A small nylon roller at the tip of a pallet truck's fork climbs the pallet's bottom boards, and it needs an axle. The roller is 40 mm wide with a plain 12.3 mm bore. It turns between two 8 mm steel brackets whose outer faces are 60 mm apart, with 12.3 mm holes in line.

The worst load is 1.4 kN, when the whole weight on the fork tips rests on one roller. The axle must stay in place sideways and come out with hand tools when the roller is worn. Outside the brackets, plastic skids begin 12 mm ahead of the axle's centre line. Dust and damp get in there. Two per truck makes 160 a year.

Bright S355 bar of 12 mm already fits the roller and the brackets with 0.3 mm of play, so the outside needs no turning. Only the ends are worked: a groove 1.1 mm wide and 11.5 mm in diameter for a standard 12 mm circlip, with a 1.7 mm land beyond, the last 0.5 mm of it chamfered.

The grooves' inner faces are 61 mm apart, which gives 0.5 mm of play at each bracket, and the whole axle is 66.6 mm long. Circlips keep it in with no head or nut to reach the skids. Pull one off and the axle slides out.

The load bends it little: 700 N × 16 mm / 170 mm³ = 66 MPa, so there is no need for hardened steel. Zinc plating keeps rust from seizing it in the roller.

The part in CadQuery (millimetres):

```python
"""Entry axle."""

import cadquery as cq

ROLLER_ROOM = 2
ENTRY_ROLLER_W = 40
AXLE_D = 12
AXLE_GROOVE_D = 11.5
AXLE_GROOVE_W = 1.1
BRACKET_T = 8
BRACKET_IN = ENTRY_ROLLER_W / 2 + ROLLER_ROOM
CLIP_LAND = 1.7
END_PLAY = 0.5


def spin(profile):
    """Revolves a profile of (radius, z) about z."""
    return cq.Workplane("XZ").polyline(profile).close().revolve(360, (0, 0), (0, 1))


ENTRY_AXLE_GRIP = 2 * (BRACKET_IN + BRACKET_T)
grip = ENTRY_AXLE_GRIP

r, groove, near = AXLE_D / 2, AXLE_GROOVE_D / 2, grip / 2 + END_PLAY
far, end = near + AXLE_GROOVE_W, near + AXLE_GROOVE_W + CLIP_LAND
half = [(r, near), (groove, near), (groove, far), (r, far), (r, end - 0.5), (r - 0.5, end), (0, end)]

result = spin([*[(radius, -z) for radius, z in reversed(half)], *half])
```
